One plate a year, to hold the front plate of a robot arm's mount exactly 10 mm ahead of an aluminium block.

Datum is the arm's axis, x down, y to the right seen from the front. The front plate is 168 mm wide and runs from x = -80 to 94. The block behind is 194 mm wide, from -83 to 101. Four sleeves, 12.7 mm in diameter, pass through at x = -41 and 69, y = ±50; their screws press on the front plate through 22 mm washers.

Three bracket feet press on the front plate too. The first covers x 7 to 33, y 32 to 70, with M5 screws passing through at (20, 40) and (20, 60). The others are the same, turned 120 and 240 degrees about the axis. Each foot is pulled back with up to 1 kN. A cable bundle up to 22 mm thick runs along the axis. Keep it light.

This plate works only in compression, so it needs material under the feet and washers and little elsewhere. A foot of 26 × 38 mm under 1 kN presses with about 1 MPa, which ABS bears easily. For one plate I mill it from 12 mm sheet, faced on both sides to 10 mm, because sheet sold as 10 mm can be some tenths off.

Windows go right through between the loaded areas. Their corners have a 5.5 mm radius, for an ordinary cutter. Solid areas remain under each foot, with 2 mm to spare all round, and under the washers. Ribs 6 mm wide tie them to the edges, and a ring of 22 mm radius surrounds the 30 mm cable hole.

The plate is 174 mm high, like the front plate, and 182 mm wide, with corners of 14 mm radius. The sleeves get 13 mm holes and locate it. The M5 screws pass through 6 mm holes, so they do not fight the sleeves.

CAD program (build123d, mm):

```python
"""Backing plate. Spacer between the base plate and the block."""

import math
from types import SimpleNamespace as Sizes
from build123d import *

LARGE = Sizes(
    name="Large", stall=5.5, speed=300, amps=6.0, grams=105, fuse=7, wire_d=1.5, coupling="Power",
    # servo
    case_l=54, case_w=26, shaft_in=13.5, case_top=18.5, case_bottom=66, gear_boss_d=22, gear_boss_z=16.5,
    lug_z=32, lug_t=3, lug_l=70, lug_pitch=62, lug_rows=(-7, 7), lug_screw=(2.9, 13), spline_d=8, spline_z=11.5,
    # horn
    horn_d=25, horn_t=3.5, horn_hub_d=13, pilot_d=10, pilot_h=1.5, centre_screw=(3, 8), horn_circle=17, horn_holes=4, crank_screw=(3, 20),
    # bracket
    bracket_w=26, foot=12, wall=4, pad=8, relief=4, relief_l=15, feet=(40, 60), foot_screw=5, insert=(6.4, 5.8), peg_hole=5,
    # crank and coupler
    hub_r=13, hub_w=20, knee_r=13, fork_w=26, fork_gap=14, eye_r=11, coupler_t=8, coupler_w=16,
    # knee
    pin=(4, 26), sleeve_d=9, flange_d=11, bush_d=7, button_d=18, button_h=4, press=0.08, punch_d=2, fork_lead=1, bore_lead=0.5,
    # ball joint
    ball_d=12, neck_d=3.5, collar_d=6.5, stud_l=14, thread_d=4, thread_l=10, key=3, key_hole=3.7,
    seat_l=38, seat_w=26, seat_h=12.5, ball_z=8, mouth_shift=3, seat_pitch=28, seat_screw=(4, 16), cup_h=4.5, spigot_d=7, notch_w=8, notch_z=6)
STANDARD = Sizes(
    name="Standard", stall=3.0, speed=300, amps=3.4, grams=58, fuse=4, wire_d=1.2, coupling="Power",
    case_l=40, case_w=20, shaft_in=10, case_top=16, case_bottom=53, gear_boss_d=16, gear_boss_z=14.5,
    lug_z=26, lug_t=2.5, lug_l=54, lug_pitch=48, lug_rows=(-5, 5), lug_screw=(2.9, 9.5), spline_d=6, spline_z=9,
    horn_d=20, horn_t=3.5, horn_hub_d=9.5, pilot_d=8, pilot_h=1.5, centre_screw=(3, 8), horn_circle=14, horn_holes=4, crank_screw=(2.5, 16),
    bracket_w=18, foot=13, wall=3, pad=8, relief=4, relief_l=11, feet=(33, 48), foot_screw=5, insert=(6.4, 5.8), peg_hole=5,
    hub_r=11, hub_w=15, knee_r=9, fork_w=20, fork_gap=11, eye_r=8, coupler_t=6, coupler_w=11,
    pin=(3, 20), sleeve_d=7, flange_d=8.5, bush_d=5.5, button_d=12, button_h=3.5, press=0.07, punch_d=1.6, fork_lead=1, bore_lead=0.4,
    ball_d=8, neck_d=2.6, collar_d=5, stud_l=11, thread_d=3, thread_l=8, key=2, key_hole=2.5,
    seat_l=28, seat_w=19, seat_h=8.5, ball_z=5.5, mouth_shift=2.5, seat_pitch=20, seat_screw=(3, 12), cup_h=3.2, spigot_d=5, notch_w=5, notch_z=2)
SMALL = Sizes(
    name="Small", stall=0.4, speed=400, amps=1.0, grams=20, fuse=1.5, wire_d=1.2, coupling="Lead",
    case_l=29, case_w=13, shaft_in=6.5, case_top=11, case_bottom=38.5, gear_boss_d=11, gear_boss_z=10,
    lug_z=18.5, lug_t=2, lug_l=39, lug_pitch=34.5, lug_rows=(0,), lug_screw=(2.2, 6.5), spline_d=4.6, spline_z=6,
    horn_d=15, horn_t=2.5, horn_hub_d=7.5, pilot_d=5.5, pilot_h=1, centre_screw=(2, 6), horn_circle=10, horn_holes=2, crank_screw=(2, 10),
    bracket_w=13, foot=8, wall=2.5, pad=6, relief=3.5, relief_l=9, feet=(27, 37), foot_screw=3, insert=(4, 4), peg_hole=3,
    hub_r=8.5, hub_w=10, knee_r=6.5, fork_w=13, fork_gap=7, eye_r=5.5, coupler_t=5, coupler_w=8,
    pin=(2, 14), sleeve_d=5, flange_d=6.5, bush_d=4, button_d=9, button_h=2.5, press=0.06, punch_d=1.2, fork_lead=0.6, bore_lead=0.3,
    ball_d=6, neck_d=2, collar_d=4.2, stud_l=8, thread_d=2.5, thread_l=6.5, key=1.5, key_hole=1.9,
    seat_l=22, seat_w=14, seat_h=6.2, ball_z=4.2, mouth_shift=1.5, seat_pitch=15, seat_screw=(2.5, 10), cup_h=2.5, spigot_d=4)
ROOT = Sizes(**vars(LARGE) | dict(name="Root", stall=12, speed=125, grams=150))
LARGE_LINKS = Sizes(name="Large", size=LARGE, crank=48, coupler=65)
LONG_LINKS = Sizes(name="Long", size=STANDARD, crank=38, coupler=48)
SHORT_LINKS = Sizes(name="Short", size=STANDARD, crank=34, coupler=40)
SMALL_LINKS = Sizes(name="Small", size=SMALL, crank=24, coupler=29)
UNITS = {
    1: Sizes(servo=ROOT, links=LARGE_LINKS, servo_r=20, ball_r=(36, 58), span=127, tilt=44, stretch=(22, 32), fold=(90, 125), spread=(18, 56)),
    2: Sizes(servo=LARGE, links=LARGE_LINKS, servo_r=20, ball_r=(55, 55), span=124.5, tilt=32, stretch=(30, 30), fold=(90, 126), spread=(40, 55)),
    3: Sizes(servo=STANDARD, links=LONG_LINKS, servo_r=32, ball_r=(47, 47), span=120.5, tilt=3.5, stretch=(22, 22), fold=(90, 90), spread=(36, 36)),
    4: Sizes(servo=STANDARD, links=LONG_LINKS, servo_r=17, ball_r=(42, 42), span=104.5, tilt=6, stretch=(29, 29), fold=(90, 100), spread=(40, 40)),
    5: Sizes(servo=STANDARD, links=SHORT_LINKS, servo_r=17, ball_r=(39, 39), span=88, tilt=0, stretch=(29, 29), fold=(90, 100), spread=(40, 40)),
    6: Sizes(servo=SMALL, links=SMALL_LINKS, servo_r=13, ball_r=(29, 29), span=67, tilt=3, stretch=(29, 29), fold=(90, 100), spread=(40, 40)),
    7: Sizes(servo=SMALL, links=SMALL_LINKS, servo_r=13, ball_r=(27, 27), span=64.5, tilt=0.5, stretch=(27, 27), fold=(90, 100), spread=(40, 40))}
LEGS = {"near": 120, "belly": 0, "far": 240}
DISC_EDGE = 0.3
POCKET_R = 5.5
LAND = 2
RIB = 6
SERVO_PLAY = 0.25  # at each end of the case, in its bracket
BASE_W = 168
BASE_UP = 80
BASE_DOWN = 94
ROOT_HOLE = 30
BACKING_W, BACKING_T, BACKING_R = 182, 10, 14
BOLT_W, BOLT_UP, BOLT_DOWN = 100, 41, 69
BOLT_SLEEVE_D = 13
WASHER_D = 22
WALL_RIM = 7
WALL_HUB = 22
ROOT_SCREW_HOLE = 6


def polar(radius, angle):
    return Vector(radius * math.cos(math.radians(angle)), radius * math.sin(math.radians(angle)))


def foot_holes(n):
    """On the plate that carries unit n: the brackets' screws, and their pegs."""
    unit = UNITS[n]
    feet = unit.links.size.feet
    spot = lambda angle, t: polar(unit.servo_r, angle) + polar(t, angle + 90)
    return [spot(a, t) for a in LEGS.values() for t in feet], [spot(a, sum(feet) / 2) for a in LEGS.values()]


BOLTS = [(x, y) for x in (-BOLT_UP, BOLT_DOWN) for y in (-BOLT_W / 2, BOLT_W / 2)]


def footprints(n):
    """Of unit n's brackets on their plate: (place, length, width)."""
    unit, s = UNITS[n], UNITS[n].links.size
    back = s.case_bottom + SERVO_PLAY + s.wall
    return [(Rot(0, 0, angle) * Pos(unit.servo_r, (s.lug_z + back) / 2), s.bracket_w, back - s.lug_z) for angle in LEGS.values()]


def pockets(outline, rim, rounds, lands):
    """All of an outline but its rim, the rounds (place, radius) and the lands (place, length, width), with corners that a cutter can make."""
    with BuildSketch() as reach:
        add(outline)
        offset(amount=-rim - POCKET_R)
        for at, radius in rounds:
            with Locations(at):
                Circle(radius + POCKET_R, mode=Mode.SUBTRACT)
        for at, length, width in lands:
            with Locations(at):
                RectangleRounded(length + 2 * (LAND + POCKET_R), width + 2 * (LAND + POCKET_R), LAND + POCKET_R, mode=Mode.SUBTRACT)
    with BuildSketch() as cut:
        offset([face for face in reach.faces() if face.area > POCKET_R ** 2], amount=POCKET_R)
    return cut.sketch


def wall_pockets(bosses=()):
    """Between the brackets and the bolts, which all bear on the block through solid plastic"""
    with BuildSketch() as outline:
        with Locations(((BASE_DOWN - BASE_UP) / 2, 0)):
            Rectangle(BASE_UP + BASE_DOWN, BASE_W)
    ribs = [(Rot(0, 0, angle) * Pos(ROOT_HOLE / 2, BASE_W / 2), RIB - 2 * LAND, BASE_W) for angle in LEGS.values()]
    ribs += [(Pos(x + math.copysign(BOLT_W / 2, x), y), BOLT_W, RIB - 2 * LAND) for x, y in BOLTS]
    return pockets(outline.sketch, WALL_RIM, [(Pos(0, 0), WALL_HUB), *((Pos(*at), WASHER_D / 2) for at in BOLTS), *bosses], footprints(1) + ribs)


with BuildPart() as part:
    with BuildSketch():
        with Locations(((BASE_DOWN - BASE_UP) / 2, 0)):
            RectangleRounded(BASE_UP + BASE_DOWN, BACKING_W, BACKING_R)
        Circle(ROOT_HOLE / 2, mode=Mode.SUBTRACT)
    extrude(amount=BACKING_T)
    chamfer(part.edges().group_by(Axis.Z)[-1], DISC_EDGE)
    extrude(wall_pockets(), amount=BACKING_T, dir=(0, 0, 1), mode=Mode.SUBTRACT)
    with Locations(*BOLTS):
        Hole(BOLT_SLEEVE_D / 2)
    with Locations(*foot_holes(1)[0]):
        Hole(ROOT_SCREW_HOLE / 2)

result = part.part
```
